A crawler's hydraulic travel drive bolts to a 25 mm plate that reaches back from the frame's end plate. The plate needs stiffening, and the motor's flange behind it needs a guard against stones. From the drive's axis, the mounting plate has a round end of 164 mm radius. Its edges run forward from there to the end plate, 255 mm ahead of the axis, where they are 102 mm above and below it.

Inboard of the track's middle, the mounting plate lies from 59 to 84 mm (from 64 where it is faced for the drive), the end plate reaches to 160 mm, and the chain's pins to 60 mm. From 106 mm below the axis to 92 mm above it, a notch for the hoses cuts the end plate back to 112 mm. Twelve M14 screw heads sit on a 270 mm circle and must stay within reach. Chain pull bends the plate sideways with 3.0 kN m. We build 120 a year.

Alone, the mounting plate would bend sideways: at its welded root, 204 × 25 mm, 3.0 kN m gives about 140 MPa. A strip standing on edge round its outline cures that and guards the motor's flange as well.

The strip is mild steel S235, 10 mm thick and 96 mm wide, laser-cut and rolled. It starts 64 mm inboard, 4 mm clear of the chain's pins, and ends level with the end plate at 160 mm. Its two legs would carry the whole moment at under 100 MPa.

The inside follows the plate: a 164 mm radius over 210°, then two straight legs of 218 mm that close in toward the end plate. Their outer corners touch it, and the square-cut ends leave a small wedge for the weld. Beyond 112 mm inboard, the lower leg stands 3 mm over the edge of the notch, and its inner bead runs along that edge. The screw heads keep 18 mm of room beside them. The inboard side stays open for the motor.

The part in CadQuery (millimetres):

```python
"""Shroud. A strip rolled round the drive plate; it stiffens the plate and guards the motor.
z is the drive's axis and points outboard, from the strip's inboard edge, 160 mm from the track's middle; x points backward."""

import math
import cadquery as cq

PITCH, LINKS = 135, 48
TEETH = 21
CHAIN_SLACK = 1.1
WHEEL_BASE = ((LINKS - TEETH / 2) * PITCH - CHAIN_SLACK) / 2
SPROCKET_X = WHEEL_BASE / 2
FRAME_END = 980
END_T = 30
END_IN = 160
DRIVE_PLATE_Y = 64
DRIVE_PLATE_R = 164
DRIVE_PLATE_ROOT = 102
DRIVE_PLATE_REACH = SPROCKET_X - FRAME_END - END_T
SHROUD_T, SHROUD_W = 10, END_IN - DRIVE_PLATE_Y


def polar(r, angle):
    return r * math.cos(math.radians(angle)), r * math.sin(math.radians(angle))


def shroud_slope():
    """The angle at which the drive plate's edges rise from the end plate to its round end."""
    reach = math.hypot(DRIVE_PLATE_REACH, DRIVE_PLATE_ROOT)
    return math.degrees(math.asin(DRIVE_PLATE_R / reach) - math.atan2(DRIVE_PLATE_ROOT, DRIVE_PLATE_REACH))


def shroud_leg():
    """The length of the shroud's straight ends, whose outer corners meet the end plate."""
    slope = math.radians(shroud_slope())
    return (DRIVE_PLATE_REACH - (DRIVE_PLATE_R + SHROUD_T) * math.sin(slope)) / math.cos(slope)


slope, r_in, r_out = shroud_slope(), DRIVE_PLATE_R, DRIVE_PLATE_R + SHROUD_T
x_in, y_in = polar(r_in, 90 + slope)
x_out, y_out = polar(r_out, 90 + slope)
back, down = polar(shroud_leg(), slope)
shroud = (
    cq.Workplane("XY")
    .moveTo(x_out - back, y_out - down)
    .lineTo(x_out, y_out)
    .threePointArc((r_out, 0), (x_out, -y_out))
    .lineTo(x_out - back, down - y_out)
    .lineTo(x_in - back, down - y_in)
    .lineTo(x_in, -y_in)
    .threePointArc((r_in, 0), (x_in, y_in))
    .lineTo(x_in - back, y_in - down)
    .close()
    .extrude(SHROUD_W)
)

result = shroud
```
